- Middle plate of a flat floor on which a simulator base floats on air films of about 20 microns. Magnets on the base run 3 mm above the floor and pull toward it.
- Datum: the floor's centre. Plates adjoin at x = -380, x = 1,600 and y = 1,660; the free edge is at y = -2,320.
- Dowels of 20 x 80 lie at mid-thickness. At x = -380 they stand 40 mm out of the neighbour, at y = -1,700, -330 and 1,040, and are set in resin. This plate holds the dowels at x = 1,600 (same y) and at y = 1,660 (x = 600).
- An edge strip is screwed down with M8 at x = -280, 630 and 1,540, 17.5 mm from the free edge. A size 10 countersunk concrete anchor goes under it at x = 275.
- Load: 13.7 kN on a 230 mm pad, anywhere. The plate lies on a full resin bed. The seams are bonded with steel-loaded epoxy, and once the floor is laid its whole face is lapped as one.
- Indoors. Six a year. The shop's mill can't take a plate this large.

The magnets call for steel, and nothing here needs strength: 13.7 kN over a 230 mm pad is 0.33 MPa on the resin. So I take S235, stress-relieved so that it stays flat once it is cut. It must also be press-flattened to 0.3 mm a metre, as grinding takes only 0.5 mm off each face and plate as rolled can be several millimetres a metre out.

The outline, 1,980 x 3,980 mm, is plasma-cut. As the mill can't take it, both faces are ground in turn, which brings 50 mm stock to 49. The plate then weighs about 3.0 t.

The running face must stay whole, so the joints go into the edges. Holes for the dowels that this plate holds are 20 mm, for a press fit. Those that receive the neighbour's dowels are 22 mm, which leaves 1 mm of resin all round and lets the faces be levelled before it sets. All are 45 mm deep for 40 mm of dowel, with at least 13.5 mm of steel above them.

The only holes from above are three M8 threads, 17 mm deep, and the countersunk anchor hole. All four lie under the edge strip.

CAD program (FreeCAD, mm):

```python
"""Middle floor plate."""

import FreeCAD as App
import Part
from FreeCAD import Vector

UP = Vector(0, 0, 1)
X, Y = Vector(1, 0, 0), Vector(0, 1, 0)
PITCH = {3: 0.5, 5: 0.8, 6: 1, 8: 1.25, 10: 1.5, 12: 1.75, 16: 2, 20: 2.5}
TAP_DRILL = {3: 2.5, 5: 4.2, 6: 5, 8: 6.8, 10: 8.5, 12: 10.2, 16: 14, 20: 17.5}
CLEAR = {3: 3.4, 5: 5.5, 6: 6.6, 8: 9, 10: 11, 12: 13.5, 20: 22}
SUNK_HEAD = 22.4  # ISO 10642 M10
FLOOR = 49
FLOOR_OUTLINE = [(2730, 430), (1640, 2320), (-1290, 2320), (-2360, 1250)]  # the corners of its front half
FLOOR_SEAMS, FRONT_SEAM = (-380, 1600), 1660  # one face from four plates, each as large as the cutting table takes
STRIP_W = 35
STRIP_END = 100
STRIPS = {"Short": 2, "Slant": 3, "Long": 4, "Corner": 3, "Side": 3}  # from the right edge round to the left one, and their screws
SEAM_DOWEL, DOWEL_ROOM, SEAM_DOWELS, FRONT_DOWELS = (20, 80), 22, (-1700, -330, 1040), (-1100, 600)  # pressed into one plate, set in resin in the next
HOLD_DOWN = (100, STRIP_W / 2)


def holes(where, d, depth, lead=0, way=-UP):
    """Cutters that start at the places on a face and go into it along way."""
    cutters = [Part.makeCylinder(d / 2, depth, at, way) for at in where]
    if lead:
        cutters += [Part.makeCone(d / 2 + lead, d / 2, lead, at, way) for at in where]
    return cutters


def tapped(where, m, depth):
    """Blind threads; the drill goes three pitches further."""
    return holes(where, TAP_DRILL[m], depth + 3 * PITCH[m]) + holes(where, m, depth)


FLOOR_HALF = FLOOR_OUTLINE[1][1]
xs = FLOOR_SEAMS
ys = (-FLOOR_HALF, FRONT_SEAM)

# The plate's outer edge is part of the floor's long back edge
right, left = FLOOR_OUTLINE[1][0], FLOOR_OUTLINE[2][0]
middle, edge_half = (right + left) / 2, (right - left) / 2
count = STRIPS["Long"]
strip_xs = [middle + (edge_half - STRIP_END) * (2 * j / (count - 1) - 1) for j in range(count)]
STRIP_SCREWS = [Vector(x, ys[0] + STRIP_W / 2, FLOOR) for x in strip_xs if xs[0] < x < xs[1]]
HOLD_DOWNS = [Vector(middle + HOLD_DOWN[0], ys[0] + HOLD_DOWN[1], FLOOR)]

deep = SEAM_DOWEL[1] / 2 + 5
left_dowels = [Vector(xs[0], y, FLOOR / 2) for y in SEAM_DOWELS]
right_dowels = [Vector(xs[1], y, FLOOR / 2) for y in SEAM_DOWELS]
front_dowels = [Vector(x, FRONT_SEAM, FLOOR / 2) for x in FRONT_DOWELS if xs[0] < x < xs[1]]

part = Part.makeBox(xs[1] - xs[0], ys[1] - ys[0], FLOOR, Vector(xs[0], ys[0], 0))
cutters = tapped(STRIP_SCREWS, 8, 17)
cutters += holes(HOLD_DOWNS, CLEAR[10], FLOOR, (SUNK_HEAD - CLEAR[10]) / 2)
cutters += holes(right_dowels, SEAM_DOWEL[0], deep, way=-X)
cutters += holes(front_dowels, SEAM_DOWEL[0], deep, way=-Y)
cutters += holes(left_dowels, DOWEL_ROOM, deep, way=X)

result = part.cut(cutters).removeSplitter()
Part.show(result)
```
